Each drive wheel of a small transplanter gets its torque through a side clutch and a short shaft. Design that shaft. All positions run outward from the machine's middle plane.
- The inner end turns in a plain bush, 17 mm bore, up to 10 mm. A second shaft starts just across the middle plane.
- A clutch sleeve 20 mm long, with a hexagon bore 22.1 mm across flats, drives the shaft and slides on it between 11 and 40 mm. Its spring ends at 65 mm on a loose ring of 20.1 mm bore, 3 mm thick.
- Ball bearings with 20 mm bore at 68 to 82 and 135 to 144 mm, and an oil seal at 82 to 89 mm.
- A coupling of 20.1 mm bore begins at 215 mm, with a 6 mm cross pin at 232 mm.
- Torque: 130 N m, when the wheel slips.
- 600 a year.

The clutch sleeve has to slide and drive at once. Hexagon bar does both as it comes, so the shaft is C45 bar, 22 mm across flats, turned at both ends.

The hexagon runs from 10.3 to 65 mm and covers the sleeve's whole travel. Inside it, a 17 mm spigot turns in the bush and stops 0.3 mm short of the middle plane, so the two shafts don't rub. Outside, the shaft is 20 mm all the way to 248 mm, and seat ring, bearings, seal and coupling slide on from one end. The spring presses the ring against the bearing at 68 mm, and the hexagon's shoulder, at 65 mm, meets the ring and keeps the shaft from sliding outward.

The coupling overlaps the shaft by 33 mm, with the 6 mm cross hole near the middle. That hole is the weakest place: 130 N m gives about 110 MPa in shear there, and 83 MPa in the plain 20 mm part. C45 carries both.

CAD program (CadQuery, mm):

```python
"""Half shaft, along z from its inner end, which lies 0.3 mm out from the machine's middle plane."""

import math
import cadquery as cq

EDGE = 0.5  # lead-in chamfer of turned pieces
SLEEVE_PIN_X = 232


def make_half_shaft():
    shaft = (
        cq.Workplane("XY")
        .circle(17 / 2)
        .extrude(10)
        .faces("<Z")
        .edges()
        .chamfer(EDGE)
        .union(
            cq.Workplane("XY", origin=(0, 0, 10))
            .polygon(6, 22 / math.cos(math.pi / 6))
            .extrude(64.7 - 10)
        )
        .union(
            cq.Workplane("XY", origin=(0, 0, 64.7))
            .circle(20 / 2)
            .extrude(247.7 - 64.7)
            .faces(">Z")
            .edges()
            .chamfer(EDGE)
        )
    )
    pin_hole = cq.Workplane("YZ", origin=(-20, 0, SLEEVE_PIN_X - 0.3)).circle(6 / 2).extrude(40)
    return shaft.cut(pin_hole)


result = make_half_shaft()
```
